A toy quadcopter drives each propeller through one spur stage. You have the large gear, 200,000 a year.

It is pressed on a knurled 1.5 mm steel shaft. The mating pinion is nylon: 9 teeth, module 0.4, pressure angle 20°, profile shift +0.3, 8.8 mm from the shaft. Measured down from the lower face of the bronze bush above, the pinion spans 0 to 3 mm. The bush is 4 mm across. The propeller's lift, 0.41 N, pulls the gear up against it, and 0.1 mm of clearance is wanted with the shaft midway in its end float.

Screw bosses limit the radius to 7.7 mm. The cover's floor is 3.7 mm down, but within 2.5 mm of the axis there is room to 4.7 mm.

The pinion delivers 1.3 mN m at 41,000 rpm, twice that torque at spin-up. There is no grease, and every gram shortens the flight.

Centres of 8.8 mm at module 0.4 make 44 teeth in all, so this gear has 35. A shift of -0.3 balances the pinion's +0.3 and keeps the centres. The tip diameter is 14.56 mm, inside the bosses.

Acetal runs dry against nylon and bronze, and moulding makes teeth, hub and holes at once. Tooth force is only 2.6 / 1.8 = 1.4 N at spin-up, so a 2.2 mm face is plenty, and it lies wholly within the pinion's width.

To save mass, the web is 1 mm thick with six 2 mm holes. The hub is 4.1 mm long, for grip on the shaft. Its bore is 1.45 mm, 0.05 mm tight.

The hub's top stands 0.3 mm above the teeth, so only this 3.4 mm face rubs on the bush. The three gates sit in dimples on the web, where their stubs cannot touch it.

The part in CadQuery (millimetres):

```python
"""Main gear. Z points up along the shaft, and the lower face of the bush is at z = 18.8."""

import math
import cadquery as cq

DRAFT = 1
MODULE = 0.4
PRESSURE_ANGLE = 20
GEAR_TEETH = 35
SHIFT = 0.3
GEAR_BACKLASH = 0.08
MOTOR_Z = 19
GEAR_Z, GEAR_W, GEAR_WEB, GEAR_RIM_D, GEAR_HUB_D, GEAR_HUB_Z = 16.2, 2.2, 1, 11, 3.4, 14.6
GEAR_HOLES, GEAR_HOLE_D, GEAR_HOLE_R = 6, 2, 3.6
GEAR_GATES, GEAR_GATE_R, DIMPLE_D, DIMPLE_H = 3, 4.7, 1.2, 0.2  # dimples for the gates, on the web
BUSH_PROUD = 0.2
END_FLOAT, KNURL_GRIP = 0.2, 0.05
SHAFT_D = 1.5
BUSH_Z = MOTOR_Z - BUSH_PROUD
LEAD = 0.2


def lean(height, angle=DRAFT):
    return abs(height) * math.tan(math.radians(angle))


def polar(radius, angle):
    return radius * math.cos(math.radians(angle)), radius * math.sin(math.radians(angle))


def level(z):
    return cq.Workplane("XY", origin=(0, 0, z))


def tip_diameter(teeth, shift):
    return MODULE * (teeth + 2 + 2 * shift)


def spur(teeth, shift, backlash, z):
    """Involute teeth, the first on +X."""
    alpha = math.radians(PRESSURE_ANGLE)
    base, tip = MODULE * teeth / 2 * math.cos(alpha), tip_diameter(teeth, shift) / 2
    root = tip - 2.25 * MODULE

    def half_tooth(radius):
        roll = math.acos(min(base / radius, 1))
        return math.degrees((math.pi / 2 + 2 * shift * math.tan(alpha) - backlash / MODULE) / teeth + math.tan(alpha) - alpha - math.tan(roll) + roll)

    foot = max(base, root)
    flank = foot + 0.45 * (tip - foot)
    outline = level(z).moveTo(*polar(root, -half_tooth(foot)))
    for k in range(teeth):
        middle = 360 * k / teeth
        if root < foot:
            outline = outline.lineTo(*polar(foot, middle - half_tooth(foot)))
        outline = (
            outline
            .threePointArc(polar(flank, middle - half_tooth(flank)), polar(tip, middle - half_tooth(tip)))
            .threePointArc(polar(tip, middle), polar(tip, middle + half_tooth(tip)))
            .threePointArc(polar(flank, middle + half_tooth(flank)), polar(foot, middle + half_tooth(foot)))
        )
        if root < foot:
            outline = outline.lineTo(*polar(root, middle + half_tooth(foot)))
        outline = outline.threePointArc(
            polar(root, middle + 180 / teeth), polar(root, middle + 360 / teeth - half_tooth(foot))
        )
    return outline.close()


GEAR_GATE_SPOTS = [polar(GEAR_GATE_R, 180 / GEAR_HOLES + 360 * k / GEAR_GATES) for k in range(GEAR_GATES)]


def make_gear():
    hub_top = BUSH_Z - END_FLOAT / 2
    recess = GEAR_W - GEAR_WEB
    rim = level(GEAR_Z).circle(GEAR_RIM_D / 2 + lean(recess)).extrude(recess, taper=DRAFT)
    hub = level(GEAR_HUB_Z).circle(GEAR_HUB_D / 2).extrude(hub_top - GEAR_HUB_Z)
    holes = level(GEAR_Z).polarArray(GEAR_HOLE_R, 0, 360, GEAR_HOLES).circle(GEAR_HOLE_D / 2).extrude(hub_top - GEAR_Z)
    dimples = level(GEAR_Z + GEAR_W - DIMPLE_H).pushPoints(GEAR_GATE_SPOTS).circle(DIMPLE_D / 2).extrude(hub_top - (GEAR_Z + GEAR_W - DIMPLE_H))
    bore = level(GEAR_HUB_Z).circle((SHAFT_D - KNURL_GRIP) / 2).extrude(hub_top - GEAR_HUB_Z)
    return (
        spur(GEAR_TEETH, -SHIFT, GEAR_BACKLASH, GEAR_Z)
        .extrude(GEAR_W)
        .cut(rim)
        .union(hub)
        .cut(holes)
        .cut(dimples)
        .cut(bore)
        .faces("<Z")
        .edges(cq.selectors.RadiusNthSelector(0))
        .chamfer(LEAD)
    )


result = make_gear()
```
